This front panel covers the upper chamber of a cleanroom wafer dryer. Positions are from the cabinet's middle (right positive) and up from the panel's lower seam; the next seam is at 554 mm. The cabinet is 457 mm wide.

- Posts behind take M6 screws at ±205.5, at heights 51 and 503. Their places vary by up to 1 mm.
- The door spans −146 to 167 and 120 to 496. Its right corners are cut at 45°, by 108 mm below and 79 mm above. Its handle wraps the right edge at heights 258 to 400, and stands 2 mm out from it.
- Two push buttons, 29.5 mm across, stand at 164, at heights 176 and 124.
- Door and buttons ride on a steel plate, ±184.5 wide and from 79 to 514 high, with its face 2 mm behind the posts' fronts.

That plate floats with the spinning bowl. Allow it 6 mm front to back and 3 mm sideways and up. The panel is wiped with water and alcohol, stops the wide-open door, and comes off for service. Build rate: 150 a year.

What matters is that a shaking chamber never knocks on a fixed panel. Polypropylene sheet, 12 mm thick, bears water and alcohol and needs no paint. At 150 a year routing avoids a mould of this size.

The door's opening leaves 4 mm at the hinge side and top, 5 mm below, 7 mm at the right, of which the handle leaves 5 mm, and 6.4 mm along the cut corners. Its inner corners have radii of 12 and 18 mm, which a router can cut. The buttons pass through 38 mm holes, with 4.25 mm all round.

Behind, the plate would have only 2 mm. A rebate 4 mm deep makes that 6 mm, and reaches 6 mm past the plate on every side. The 8 mm left in front stay stiff, and the full thickness remains where the panel lies on the posts.

The four screw holes are 8 mm, so the panel can shift 1 mm each way on M6. As the screws' places vary by 1 mm too, it could sit 2 mm off, and leave the door only 2 mm at the hinge side and top. So it must be set by the door's gaps, to within 1 mm, before its screws are tightened. The door then still has its 3 mm, and the buttons have 3.25 mm at worst. Holes of 36 mm would leave them only 2.25 mm, 0.75 mm too little, and they could knock on the panel. Counterbores of 14 × 8 mm sink the heads under caps. The door's opening gets a 3 mm chamfer, the button holes 2 mm, outer edges 1 mm.

CAD program (build123d, mm):

```python
"""Upper chamber panel. It lies on its back: x from the cabinet's middle, y up from the lower seam, front face at z = 12.
Door opening and buttons are listed from the window's centre, 329 above that seam."""

from build123d import *

WIDTH = 457
SEAMS = (100, 496, 1034, 1588, 1867)  # edges of the four front panels, from the floor
SEAM_GAP = 1
PANEL_T = 12
SKIN_T = 8
PANEL_SCREW_Z = ((144, 445), (547, 983), (1085, 1537), (1613, 1840))
CAP_HOLE = 14
CAP_HOLE_DEPTH = 8
PANEL_HOLE = 8
OPENING_CHAMFER, EDGE_CHAMFER = 3, 1
BUTTON_OPENING, BUTTON_CHAMFER = 38, 2  # room for the plate's 3 sideways, with the panel 1 off
FLOAT_ROOM = 6  # between a bowl's face plate and the fixed panel and posts
CHAMBER_Z = (1363, 825)  # window centres, upper and lower
TUBE = 30
INNER_X = WIDTH / 2 - SKIN_T
POST_X = INNER_X - TUBE / 2
CROSS_LENGTH = 2 * POST_X - TUBE
FACE_PLATE_Y = 14
REBATE = PANEL_T - FACE_PLATE_Y + FLOAT_ROOM  # in the back of a chamber's panel
DOOR_OPENING = [(-150, -214, 18), (63, -214, 12), (174, -103, 12), (174, 90, 12), (93, 171, 12), (-150, 171, 18)]
CHAMBER_BUTTONS = [(164, -153), (164, -205)]  # stop, start
FACE_PLATE_W, FACE_PLATE_Z = CROSS_LENGTH - 2 * FLOAT_ROOM, (-250, 185)
UP = (0, 0, 1)
DOWN = (0, 0, -1)
LOW = (Align.CENTER, Align.CENTER, Align.MIN)


def outline(corners, plane=Plane.XY):
    """A closed outline through corners (x, y) or (x, y, radius)."""
    with BuildSketch(plane) as sketch:
        Polygon(*[c[:2] for c in corners], align=None)
        for x, y, *radius in corners:
            if any(radius):
                fillet(sketch.vertices().sort_by_distance((x, y, 0))[0], radius[0])
    return sketch.sketch


def at_z(points, z):
    return [(x, y, z) for x, y in points]


def around(centres, pattern):
    return [(cx + x, cy + y) for cx, cy in centres for x, y in pattern]


def boss(points, way, d, length, mode=Mode.ADD):
    with Locations(*[Plane(p, z_dir=way).location for p in points]):
        Cylinder(d / 2, length, align=LOW, mode=mode)


def drill(points, way, d, depth):
    boss(points, way, d, depth, Mode.SUBTRACT)


def block(x, y, z, mode=Mode.ADD):
    """A box between the limits x, y and z."""
    with Locations(tuple(sum(span) / 2 for span in (x, y, z))):
        Box(*[abs(b - a) for a, b in (x, y, z)], mode=mode)


def windows(rows, radius, z=0):
    """Rounded rectangles (x, y, width, height)."""
    with BuildSketch(Plane.XY.offset(z)) as sketch:
        for size in sorted({row[2:] for row in rows}):
            with Locations(*[row[:2] for row in rows if row[2:] == size]):
                RectangleRounded(*size, radius)
    return sketch.sketch


def front_panel_blank(n):
    """Front panel n from the floor, with its four sunk screw holes."""
    height = SEAMS[n + 1] - SEAMS[n]
    screws = [(x, z - SEAMS[n]) for x in (-POST_X, POST_X) for z in PANEL_SCREW_Z[n]]
    with BuildPart() as panel:
        block((-WIDTH / 2, WIDTH / 2), (SEAM_GAP if n else 0, height), (0, PANEL_T))
        chamfer(panel.edges().group_by(Axis.Z)[-1], EDGE_CHAMFER)
        drill(screws, UP, PANEL_HOLE, PANEL_T)
        drill(at_z(screws, PANEL_T), DOWN, CAP_HOLE, CAP_HOLE_DEPTH)
    return panel.part


def opening_edges(panel):
    """Front edges of a panel's openings, without those of its screw holes."""
    front = panel.faces().sort_by(Axis.Z)[-1]
    return [e for wire in front.inner_wires() if wire.length > 4 * CAP_HOLE for e in wire.edges()]


def face_plate_outline(rise=0, margin=0):
    low, high = FACE_PLATE_Z
    return windows([(0, rise + (low + high) / 2, FACE_PLATE_W + 2 * margin, high - low + 2 * margin)], 6 + margin)


n = 2
window_z = CHAMBER_Z[0]

rise = window_z - SEAMS[n]
with BuildPart() as panel:
    add(front_panel_blank(n))
    extrude(outline([(x, z + rise, r) for x, z, r in DOOR_OPENING]), PANEL_T, mode=Mode.SUBTRACT)
    chamfer(opening_edges(panel), OPENING_CHAMFER)
    with Locations(*at_z(around([(0, rise)], CHAMBER_BUTTONS), PANEL_T)):
        CounterSinkHole(BUTTON_OPENING / 2, BUTTON_OPENING / 2 + BUTTON_CHAMFER, counter_sink_angle=90)
    extrude(face_plate_outline(rise, FLOAT_ROOM), REBATE, mode=Mode.SUBTRACT)

result = panel.part
```
